- Job: carries a motor's power receptacle above its frame and encloses the leads' joints.
- Datum: receptacle axis at the frame's flat top; x forward.
- Receptacle: 41 square flange with its underside at 23.6 on a gasket squeezed to 0.8; barrel 31.75, reaching 11.5 down; four M3 screws on a 31.8 square run through to the frame.
- Frame top: 85 wide, from x = -24.5 to 61.5. Two 4 mm pins stand 4 high at (9.4, 15.2) and (-9.4, -15.2) to place the box.
- Three leads enter through a 13 x 21 window centred at x = -11.5. About 40 mm of spare length in each must fold away inside.
- The box needs its own M4 earth connection.
- Sealed to IP65 against coolant spray, 0 to 40 °C air.
- 12,000 a year.

A380 die casting gives the shell, screw columns and earth boss in one piece, with the screw holes cored. The height follows from the receptacle: 23.6 less 0.8 of gasket is 22.8.

The box is 42 wide, just over the receptacle's flange. It reaches about 31.6 forward but only 22.5 back, and the longer front holds the folded leads. The front face leans back toward the top.

Each M3 screw runs through an 8.4 mm column joined to the side wall, which takes the screw's force down to the rim. Two of the columns, with the side walls, form corners that the frame's pins fit into.

The rim is faced and stands directly on the frame. Inside it a recess 1.2 deep takes a gasket, so the metal limits the squeeze. The earth boss hangs from the deck and joins the front wall, where the die can still draw. The deck is bored 32.5 for the barrel.

The part in CadQuery (millimetres):

```python
"""Connector box."""

from math import radians, tan
import cadquery as cq

FLANGE = 130
EARTH_D = 4
BOX_W, BOX_BACK, BOX_FRONTS, BOX_BOW, BOX_R, BOX_EDGE_R, BOX_DRAFT = 42, 22.5, (30.6, 29.7, 26.2), 1, 2.5, 1.2, 1
BOX_WALL, BOX_DECK, BOX_BORE, COLUMN_D, COLUMN_HOLE, BOX_CORE_DRAFT = 3.5, 3, 32.5, 8.4, 3.5, 2.2
BOX_RIM = 1.2
BOX_RECESS = 1.2
BOND_AT = (22, -4)
BOND_Z = 9
BOND_BOSS_D = 8
BOND_DRILLED = 6.9
POWER_TOP = 111
POWER_HOLES = 31.8
SHELL_H = 22.4
GASKET_GAP = 0.8
BOX_H = POWER_TOP - SHELL_H - GASKET_GAP - FLANGE / 2


def lean(height, angle):
    return height * tan(radians(angle))


def outline(corners, height=0):
    """A closed wire through corners (u, v, fillet radius) at a height."""
    points = [cq.Vector(x, y, height) for x, y, _ in corners]
    shape = cq.Face.makeFromWires(cq.Wire.makePolygon(points, close=True))
    for radius in sorted({corner[2] for corner in corners}):
        spots = [point for point, corner in zip(points, corners) if corner[2] == radius]
        shape = shape.fillet2D(
            radius, [v for v in shape.Vertices() if any((v.Center() - spot).Length < 1e-4 for spot in spots)]
        )
    return shape.outerWire()


def box_plan(height, front, inset=0):
    """The box's outline at a height: straight sides and back, and a bowed front."""
    half, back = BOX_W / 2 - inset, -BOX_BACK + inset
    wire = (
        cq.Workplane("XY", origin=(0, 0, height))
        .moveTo(front, half)
        .lineTo(back, half)
        .lineTo(back, -half)
        .lineTo(front, -half)
        .threePointArc((front + BOX_BOW, 0), (front, half))
        .close()
        .val()
    )
    plan = cq.Face.makeFromWires(wire)
    return plan.fillet2D(BOX_R, plan.Vertices()).outerWire()


def box_room(height, front):
    """The room inside the box at a height; it leaves a column round each screw."""
    inset = lean(height, BOX_CORE_DRAFT)
    side, back = BOX_W / 2 - BOX_WALL - inset, BOX_WALL - BOX_BACK + inset
    near, far, r = (POWER_HOLES - COLUMN_D) / 2 - inset, (POWER_HOLES + COLUMN_D) / 2 + inset, 3.2 + inset
    half = [(front, side, 1.6), (far, side, 1.6), (far, near, r), (near, near, r), (near, side, 1.6), (-near, side, 1.6), (-near, near, r), (back, near, 1.6)]
    return outline(half + [(x, -y, radius) for x, y, radius in reversed(half)], height)


bored = True

room_h = BOX_H - BOX_DECK
body = cq.Solid.makeLoft(
    [box_plan(z, front, lean(z, BOX_DRAFT)) for z, front in zip((0, BOX_H / 2, BOX_H), BOX_FRONTS)]
)
room = cq.Solid.makeLoft([box_room(0, BOX_FRONTS[0] - BOX_WALL), box_room(room_h, BOX_FRONTS[-1] - 1)], True)
box = (
    cq.Workplane(obj=body)
    .faces(">Z")
    .edges()
    .fillet(BOX_EDGE_R)
    .cut(cq.Workplane(obj=room))
    .edges(cq.selectors.BoxSelector((-50, -50, room_h - 0.01), (50, 50, room_h + 0.01)))
    .fillet(0.8)
)

# the earth screw's boss hangs from the deck and joins the front wall
bond_x, bond_y = BOND_AT
boss_r = BOND_BOSS_D / 2
boss = (
    cq.Workplane("XY", origin=(0, 0, BOND_Z))
    .moveTo(BOX_FRONTS[-1] + 0.5, bond_y + boss_r)
    .lineTo(bond_x, bond_y + boss_r)
    .threePointArc((bond_x - boss_r, bond_y), (bond_x, bond_y - boss_r))
    .lineTo(BOX_FRONTS[-1] + 0.5, bond_y - boss_r)
    .close()
    .extrude(room_h + 0.5 - BOND_Z, taper=-BOX_CORE_DRAFT)
)
recess = (
    cq.Workplane("XY")
    .add(box_plan(0, BOX_FRONTS[0] - BOX_RIM, BOX_RIM))
    .toPending()
    .extrude(BOX_RECESS, taper=8)
)
column_holes = (
    cq.Workplane("XY")
    .rarray(POWER_HOLES, POWER_HOLES, 2, 2)
    .circle(COLUMN_HOLE / 2 + lean(BOX_H, BOX_CORE_DRAFT))
    .extrude(BOX_H, taper=BOX_CORE_DRAFT)
)
box = box.union(boss).cut(recess).cut(column_holes)
if bored:
    box = box.cut(cq.Workplane("XY").circle(BOX_BORE / 2).extrude(BOX_H))
    box = box.cut(cq.Workplane("XY", origin=(*BOND_AT, BOND_Z)).circle(EARTH_D / 2).extrude(BOND_DRILLED))

result = box
```
